The cable panel at the back of a robot's base must keep dust and splashed water out of an opening in an iron casting. The panel is 4 mm steel, a trapezium 196 mm wide at the bottom and 148 mm at the top. With heights taken from the floor, it runs from 28 to 209 mm. The opening behind it is 162 mm wide at 43 mm and 118 mm wide at 199 mm. Six M5 screws clamp the panel, at 89 mm either side of the centre line and 36 mm up, 78 mm and 120 mm up, and 67 mm and 202 mm up. The casting's face is milled. Temperatures run from 0 to 45 °C, with some oil mist; 3,000 robots a year need one each.

The screws are far apart: 178 mm along the bottom edge and 134 mm along the top. Between them the panel can bow, so the seal has to be soft and thick enough to follow. I take NBR sheet 1 mm thick, which stands oil mist, and cut it on a steel-rule die.

The gasket covers the whole land between the panel's edge and the opening. That makes it 15 mm wide at the bottom, about 15 mm at the sides and 10 mm at the top. A narrower strip would leave less rubber round the screw holes.

The six holes are 5.5 mm, so the screws locate the sheet while the panel goes on. At the middle pair about 5 mm of rubber remains on each side of the hole. The outer corners have a 6 mm radius, like the panel's.

The part in OpenSCAD (millimetres):

```openscad
// Panel gasket.

$fn = 96;

THICK_GASKET = 1;
CLEARANCE = 5.5;  // M5, ISO 273 medium
eps = 0.01;

PANEL_SCREWS = [for (s = [1, -1], p = [[89, 36], [78, 120], [67, 202]]) [s * p[0], p[1]]];

// corners as [x, y, radius], counterclockwise
BASE_WINDOW = [[-81, 43, 10], [81, 43, 10], [59, 199, 4], [-59, 199, 4]];
PANEL_OUTLINE = [[-98, 28, 6], [98, 28, 6], [74, 209, 6], [-74, 209, 6]];

function unit(v) = v / norm(v);
function xy(q) = [q[0], q[1]];

// The arc that rounds corner p between its neighbours.
function corner(before, p, after) =
    let (
        r = p[2],
        a = unit(xy(before) - xy(p)),
        b = unit(xy(after) - xy(p)),
        half = acos(a * b) / 2,
        centre = xy(p) + unit(a + b) * r / sin(half),
        start = atan2(a[0], -a[1]),
        sweep = 180 - 2 * half,
        steps = ceil($fn * sweep / 360)
    )
    [for (i = [0:steps]) centre + r * [cos(start + sweep * i / steps), sin(start + sweep * i / steps)]];

module sketch(outline) {
    n = len(outline);
    polygon([
        for (i = [0:n - 1])
            each corner(outline[(i + n - 1) % n], outline[i], outline[(i + 1) % n])
    ]);
}

difference() {
    linear_extrude(THICK_GASKET)
        sketch(PANEL_OUTLINE);

    translate([0, 0, -eps])
        linear_extrude(THICK_GASKET + 2 * eps) {
            sketch(BASE_WINDOW);
            for (p = PANEL_SCREWS)
                translate(p)
                    circle(d = CLEARANCE);
        }
}
```
